- The base of a slide-out motor starter of up to 15 kg. It carries the starter's sheet body and runs in two guides.
- Datum: x from the middle, y back from the starter's front face, z up from the guides' running face.
- Guides: channels 411 apart inside and 15 high inside, from y 2 to 222. Their upper flanges reach 8.5 inward. They also stop the starter when it is home.
- Body: 390 wide; the outer faces of its front and rear sheets are at y 2 and 208.
- Lock: a quarter-turn latch, 16 mm thread with 14 mm flats, at x 140, z 20. Its cam, 4 thick and 30 long, has its front face at y 27.5 and turns from right to down, into the shelf below.
- Two grips with M5 threads 88 apart, about x ±65, z 20.
- Pull: up to 200 N. The starter also rests drawn out by 130 mm.
- 1,200 a year.

The guides ask for straight edges of known height, so the floor is a tray of 2 mm DC01, laser cut and folded up on all four sides.

It is 410 wide with side lips 14 high, which leaves 0.5 mm at each side and 1 mm in height. Drawn out by 130 mm, 78 mm of it is still in the guides, and the weight lies some 27 mm in front of them. The side lips then press up where the bevels at their rear top corners begin, 66 mm into the guides, with 147 × 27 / 66 = 60 N, which they bear on edge. The bevels find the guides, and for their sake the rear lip is only 8 mm high from x ±195 outward: at the full 14 mm its ends, which reach 5.7 mm under the upper flanges, would strike the flanges' front edges when the starter comes in more than 1 mm too high.

The front lip is 40 high. It takes the latch and the grips at one level, and above the side lips its ends overlap the guides' upper flanges by 5.7 mm, as the stop.

A slot of 38 x 4.6 in the floor lets the cam swing through. The body laps the front and rear lips and is welded there; then both are zinc plated together.

CAD program (OpenSCAD, mm):

```openscad
// Unit floor. Its side lips run in the guides; the ends of the front lip stop on them.
// Here y counts from the face of the cabinet's doors, 45 in front of the starter's front face.

$fn = 96;

PLATE_T = 2;  // the floor's sheet
FRAME_T = 2.5;
CLEAR_5 = 5.5;  // clearance hole for M5, ISO 273
FRAME_FRONT = 25;
LATCH_D = 16;
LATCH_FLATS = 14;
CAM_GRIP = FRAME_FRONT + FRAME_T;
CAM_L = 30;
CAM_W = 16;
CAM_T = 4;
UNIT_FLOOR_W = 410;
UNIT_W = 390;  // the body, which laps the rear lip
UNIT_FRONT = 45;
UNIT_BACK = 253;
UNIT_LIP = 14;
UNIT_FRONT_LIP = 40;
BOW_XS = [-65, 65];
BOW_SPAN = 88;
LOCK_X = 140;
LOCK_UP = 20;

back = UNIT_BACK + PLATE_T;
eps = 0.1;

// A box between the limits.
module block(xs, ys, zs) {
    translate([xs[0], ys[0], zs[0]])
        cube([xs[1] - xs[0], ys[1] - ys[0], zs[1] - zs[0]]);
}

// Holes along y, which reach so far to each side of their points.
module holes_y(d, points, reach = 4) {
    for (p = points)
        translate(p) rotate([90, 0, 0])
            cylinder(d = d, h = 2 * reach, center = true);
}

function arc(c, r, from, to, n = 24) =
    [for (i = [0:n]) let (a = from + (to - from) * i / n) c + r * [cos(a), sin(a)]];

// The section of a flange t thick, folded down at x = half with inside radius r.
module folded(half, height, t, r) {
    c = [half - r - t, -r - t];
    polygon(concat(
        [[half - r - 2 * t, -t], [half - r - 2 * t, 0]],
        arc(c, r + t, 90, 0),
        [[half, -height], [half - t, -height]],
        arc(c, r, 0, 90)
    ));
}

// A sheet w x h over its folds, its face on z = 0 and its metal below it.
// flanges: outside heights at +x, +y, -x and -y, folded down with inside radius t.
module pan(w, h, t, flanges) {
    r = t;
    relief = r + t;
    translate([0, 0, -t / 2])
        cube([w - 2 * relief, h - 2 * relief, t], center = true);
    for (k = [0:3]) {
        half = (k % 2 == 0 ? w : h) / 2;
        across = (k % 2 == 0 ? h : w) / 2;
        height = flanges[k];
        end = across - t - 0.3;
        rotate([0, 0, 90 * k]) {
            rotate([90, 0, 0])
                linear_extrude(height = 2 * (across - relief), center = true)
                    folded(half, height, t, r);
            // the leg runs on past the corner relief, to 0.3 from its neighbour
            block([half - t, half], [-end, end], [-height, -relief]);
        }
    }
}

module latch_hole() {
    intersection() {
        circle(d = LATCH_D + 0.3);
        square([LATCH_D + 2, LATCH_FLATS + 0.3], center = true);
    }
}

module lock_slot(y) {
    block([LOCK_X - CAM_W / 2 - 2, LOCK_X + CAM_L - 2], [y - 0.3, y + CAM_T + 0.3], [-4, 4]);
}

module lead_in() {
    translate([back, UNIT_LIP])
        polygon([[-12, 0], [0, -6], [0, eps], [-12, eps]]);
}

bow_bolts = [for (x = BOW_XS, side = [-1, 1]) [x + side * BOW_SPAN / 2, UNIT_FRONT, LOCK_UP]];

difference() {
    translate([0, (UNIT_FRONT + back) / 2, 0]) rotate([180, 0, 0])
        pan(UNIT_FLOOR_W, back - UNIT_FRONT, PLATE_T, [UNIT_LIP, UNIT_FRONT_LIP, UNIT_LIP, UNIT_LIP]);

    translate([LOCK_X, UNIT_FRONT, LOCK_UP]) rotate([90, 0, 0])
        linear_extrude(height = 8, center = true)
            rotate(90) latch_hole();
    lock_slot(UNIT_FRONT + CAM_GRIP);
    holes_y(CLEAR_5, bow_bolts);
    for (side = [-1, 1])
        translate([side * (UNIT_FLOOR_W - PLATE_T) / 2, 0, 0]) rotate([90, 0, 90])
            linear_extrude(height = PLATE_T + 2 * eps, center = true)
                lead_in();
    // The rear lip's ends are as low as the bevels, to pass under the guides' upper flanges.
    for (x = [-UNIT_FLOOR_W / 2, UNIT_W / 2])
        block([x, x + (UNIT_FLOOR_W - UNIT_W) / 2], [back - PLATE_T - eps, back + eps], [UNIT_LIP - 6, UNIT_LIP + eps]);
}
```
